A wet, gritty cable, 9 mm thick, leaves a reel between two upright rollers that steer it sideways as it is wound.

- Each roller turns on a fixed stainless sleeve, 8 mm outside and 78 mm long, clamped between two flat faces.
- The sleeves stand 34 mm apart. The cable must run between the rollers without being pinched, and with little sideways play.
- A wall begins 15 mm behind the sleeves' axes.
- Cable speed: up to 32 m/min.
- Sideways pull: up to 130 N, anywhere along the roller.
- No grease, as it would hold grit; the cable's jacket must not be scuffed.
- 400 a year.

With no grease and water everywhere, the roller has to be its own bearing. Acetal slides dry on stainless steel, hardly swells in water and is kind to the jacket, so a plain turned tube does the work of a roller with two ball bearings.

At 21 mm across, the two rollers leave 34 − 21 = 13 mm for the 9 mm cable, 2 mm on each side. The wall behind stays 4.5 mm clear.

The bore is 8.3 mm, loose enough for grit to wash out. Spread over the sleeve, 130 N press with only 130 / (8 x 77) = 0.21 MPa.

The roller is 77.2 mm long, 0.8 mm less than the sleeve, so clamping the sleeve cannot jam it. Both ends taper to 12 mm across, which keeps the rubbing faces small.

The model, in FreeCAD:

```python
"""Roller."""

import FreeCAD as App
import Part
from FreeCAD import Vector

CARRIAGE_LOW = 325
CARRIAGE_TOP = 439
CARRIAGE_ARM = 18
ROLLER_D = 21


def turn(*points):
    """Revolves a half section (r, z) about z."""
    corners = [Vector(r, 0, z) for r, z in points]
    section = Part.Face(Part.makePolygon([*corners, corners[0]]))
    return section.revolve(Vector(0, 0, 0), Vector(0, 0, 1), 360)


WINDOW_LOW = CARRIAGE_LOW + CARRIAGE_ARM
WINDOW_HIGH = CARRIAGE_TOP - CARRIAGE_ARM
ROLLER_L, ROLLER_BORE = WINDOW_HIGH - WINDOW_LOW - 0.8, 8.3


def make_roller():
    return turn((ROLLER_BORE / 2, 0), (6, 0), (ROLLER_D / 2, 2), (ROLLER_D / 2, ROLLER_L - 2), (6, ROLLER_L), (ROLLER_BORE / 2, ROLLER_L))


result = make_roller()
Part.show(result)
```
